Two of a quadcopter's four rotors turn clockwise seen from above, and this is their propeller: 200,000 a year.

- It sits on a plain steel motor shaft, 1 mm across, standing 5 mm out of the motor's face. The user pulls it off and pushes it on by hand, without tools.
- The motor itself leaves its seat at about 60 N, so the propeller must let go well before that, yet never slip at 1.9 mN m.
- Lift 0.18 N in hover and 0.28 N at full throttle, around 17,000 rpm. The motor gives 1.3 mN m continuously.
- The next shaft, with an equal rotor, is 80 mm away.
- From 26 mm out, the drone's roof rises 2.3 mm above the motor's face, and the blades pass over it.
- It will hit walls and furniture.

Hover power falls as the disc grows, so I go to 74 mm, which leaves 6 mm to the next disc. Nylon, injection moulded, bends in a knock where a stiffer plastic would snap. The two blades are widest, 8.8 mm in plan, at 11 mm radius, where they stand at about 18°, and flatten to about 9° at the tip. They thin from 1.2 to 0.6 mm, with blunt 0.3 mm edges so that the mould fills. I estimate 0.92 mN m in hover, inside the motor's rating; to be tested.

The hub is 4.3 mm across. Its blind bore is 4.3 mm deep, so the shaft bottoms and keeps the hub 0.7 mm off the motor. Only the innermost 0.9 mm is tight, at 0.97 mm; the rest guides at 1.04 mm. That should pull off at about 18 N, under a third of what moves the motor, and hold 18 × 0.5 = 9 mN m. Even the largest bore allowed, 0.985 mm, still grips. The smallest, 0.925 mm, sets the tight length, because moulded nylon needs the 0.06 mm between these limits. A tight length of 1.5 mm would pull off at about 30 N with the nominal bore, but with the smallest, squeezed by 0.075 mm instead of 0.03, at up to 30 × 0.075 / 0.03 = 75 N, and the motor would leave its seat first. With 0.9 mm the smallest bore lets go at up to 75 × 0.9 / 1.5 = 45 N, to be tested against the motor's seat. The largest, with half the nominal squeeze, pulls off at 15 × 0.9 / 1.5 = 9 N and holds 9 × 0.5 = 4.5 mN m, to be tested once the nylon has relaxed. A second hole cores out the dome.

The part in CadQuery (millimetres):

```python
"""Propeller A, drawn upside down: z = 0 is the hub's top, and +z points down to the motor, whose face lies at z = 8.3."""

import cadquery as cq

DRAFT = 0.6
SHAFT_L = 5
HUB_D, HUB_L, HUB_BORE, HUB_GAP = 4.3, 7.6, 0.97, 0.7
HUB_GRIP, HUB_GUIDE = 0.9, 1.04  # the bore is tight for this length and only guides beyond it: about 18 N on and off, 45 N with the smallest bore
HUB_FLOOR = HUB_L + HUB_GAP - SHAFT_L  # the shaft's end bottoms here, which keeps the hub off the can
BLADE = [(0.9, 1.4, 2.6, -1.4, 3.5, 1.2), (4, 2.1, 2.3, -3.5, 4.3, 1.1), (7, 2.7, 2.2, -5.2, 5, 0.9), (11, 3, 2.2, -5.8, 5.1, 0.8),
         (16, 2.8, 2.3, -5, 4.7, 0.75), (22, 2.4, 2.6, -3.6, 4.2, 0.7), (29, 2.2, 2.9, -2.3, 3.9, 0.6), (33, 2.1, 3.1, -1.9, 3.8, 0.6), (37, 2, 3.2, -1.6, 3.8, 0.6)]
BLADE_EDGE, CAMBER, TIP_R = 0.3, 0.05, 1.1  # nylon, and blunt edges, so that the thin blades fill


def blade_line(row, side):
    """Points across a blade from its leading edge: on the suction face (-1), the camber line (0) or the pressure face (1)."""
    r, y0, z0, y1, z1, thick = row
    bulge = lambda t: 4 * t * (1 - t)
    return [cq.Vector(r, y0 + (y1 - y0) * t, z0 + (z1 - z0) * t - CAMBER * (y0 - y1) * bulge(t) + side * (BLADE_EDGE + (thick - BLADE_EDGE) * bulge(t) ** 0.5) / 2) for t in (0, 0.2, 0.5, 0.8, 1)]


def blade_section(row):
    upper, lower = blade_line(row, 1), blade_line(row, -1)
    return cq.Wire.assembleEdges([
        cq.Edge.makeSpline(upper),
        cq.Edge.makeLine(upper[-1], lower[-1]),
        cq.Edge.makeSpline(lower[::-1]),
        cq.Edge.makeLine(lower[0], upper[0]),
    ])


r, (tip, lead, _, trail, _, _) = HUB_D / 2, BLADE[-1]
tip_y = (lead + trail) / 2
rounded = (
    cq.Workplane("XY", origin=(tip - 4, tip_y, 0))
    .rect(8, lead - trail + 0.2)
    .extrude(6)
    .edges("|Z")
    .fillet(TIP_R - 0.1)
)
tip_trim = cq.Workplane("XY", origin=(tip, tip_y, 0)).rect(2 * TIP_R, 6).extrude(6).cut(rounded)
blade = cq.Workplane(obj=cq.Solid.makeLoft([blade_section(row) for row in BLADE])).cut(tip_trim)

part = (
    cq.Workplane("XZ")
    .moveTo(0.8, 0)
    .radiusArc((r - 0.02, 1.9), -r)
    .lineTo(r, 3)
    .lineTo(r - 0.08, HUB_L)
    .lineTo(0, HUB_L)
    .lineTo(0, 0)
    .close()
    .revolve(360, (0, 0), (0, 1))
    .union(blade)
    .union(blade.rotate((0, 0, 0), (0, 0, 1), 180))
)

tight, guide, grip_end = HUB_BORE / 2, HUB_GUIDE / 2, HUB_FLOOR + HUB_GRIP  # pressed on the 1 mm motor shaft
bore = (
    cq.Workplane("XZ")
    .polyline([(0, HUB_FLOOR), (tight, HUB_FLOOR), (tight, grip_end), (guide, grip_end + 0.2), (guide, HUB_L - 0.4), (guide + 0.3, HUB_L), (0, HUB_L)])
    .close()
    .revolve(360, (0, 0), (0, 1))
)
core = cq.Workplane("XY").circle(HUB_GUIDE / 2).extrude(HUB_FLOOR - 1.2, taper=DRAFT)  # the hole in the dome cores it out

result = part.cut(bore).cut(core)
```
